- Supports a table top of 12 mm laminate between two steel beams, both 80 mm high. Six to a table, 1,800 a year.
- Datum: x forwards from the rear beam's flat front face, heights from the beams' underside.
- The front beam is a channel of 3 mm plate, open towards the rear. Its flanges begin at x 410 and its web is at x 467.
- The top lies on the beams and on this member, and is held here by an M6 screw at x 12. On three of the six, its nut can't be reached once the table is built.
- Below those three and one more, a cabinet roof lies directly under the beams.
- Loads, all downwards: up to 1,550 N at x 122 from a boring head that stalls at 8 bar, its own weight included, and 400 N anywhere from someone leaning.
- Workshop with chipboard dust.

Between a table top and a cabinet roof there are 80 mm of height, and the member uses all of it. It is a channel folded from 3.04 mm S235 plate, 80 mm high with 40 mm flanges. The upper flange gives the laminate a flat seat and has room for the screw.

The flanges stop at x 410, where they meet those of the front beam. The web alone runs on into that beam and butts against its web at x 467. There it is cut down to 60 mm, 10 mm less at top and bottom, to clear the beam's flanges and the radii of its bends.

This narrow end is the weakest place. With the head stalled and someone leaning at x 410, the front end carries about 760 N: 760 x 57 / (3.04 x 60² / 6) = 24 N/mm², far below the steel's 235.

An 8 mm hole at x 12 takes a weld nut, so the table screw is driven from above.

The part in FreeCAD (millimetres):

```python
"""Cross member."""

import FreeCAD as App
import Part
from FreeCAD import Vector

PLATE = 3.04
FRAME_W = 700
FRAME_H = 80
BEAM_FLANGE = 60
MID_BEAM_X = -120  # front face of the rear beam, from the frame's middle
CROSS_FLANGE = 40
CROSS_COPE = 10  # clears the front beam's flanges
TOP_SCREW_X = (-108, 322)
WELD_NUT_HOLE = {6: 8, 8: 10.5}  # DIN 929
DOWN = Vector(0, 0, -1)


def block(x, y, z):
    """A block between pairs of limits."""
    return Part.makeBox(x[1] - x[0], y[1] - y[0], z[1] - z[0], Vector(x[0], y[0], z[0]))


def rounded(bar, radius):
    """A bar along x with its two long edges on the +y side rounded."""
    box = bar.BoundBox
    edges = [
        e for e in bar.Edges
        if abs(e.CenterOfMass.x - box.Center.x) < 0.01 and abs(e.CenterOfMass.y - box.YMax) < 0.01
    ]
    return bar.makeFillet(radius, edges)


def channel(flange, length):
    """A frame member along x: web on y = flange / 2, flanges toward -y, bent with an inside radius of one thickness."""
    side = flange / 2
    outside = block((0, length), (-side, side), (0, FRAME_H))
    inside = block((0, length), (-side, side - PLATE), (PLATE, FRAME_H - PLATE))
    return rounded(outside, 2 * PLATE).cut(rounded(inside, PLATE))


reach = FRAME_W / 2 - MID_BEAM_X
member = channel(CROSS_FLANGE, reach - BEAM_FLANGE)
web = block((0, reach - PLATE), (CROSS_FLANGE / 2 - PLATE, CROSS_FLANGE / 2), (CROSS_COPE, FRAME_H - CROSS_COPE))
member = member.fuse(web).removeSplitter()
member = member.cut(
    Part.makeCylinder(WELD_NUT_HOLE[6] / 2, PLATE, Vector(TOP_SCREW_X[0] - MID_BEAM_X, 0, FRAME_H), DOWN)
)

result = member
Part.show(result)
```
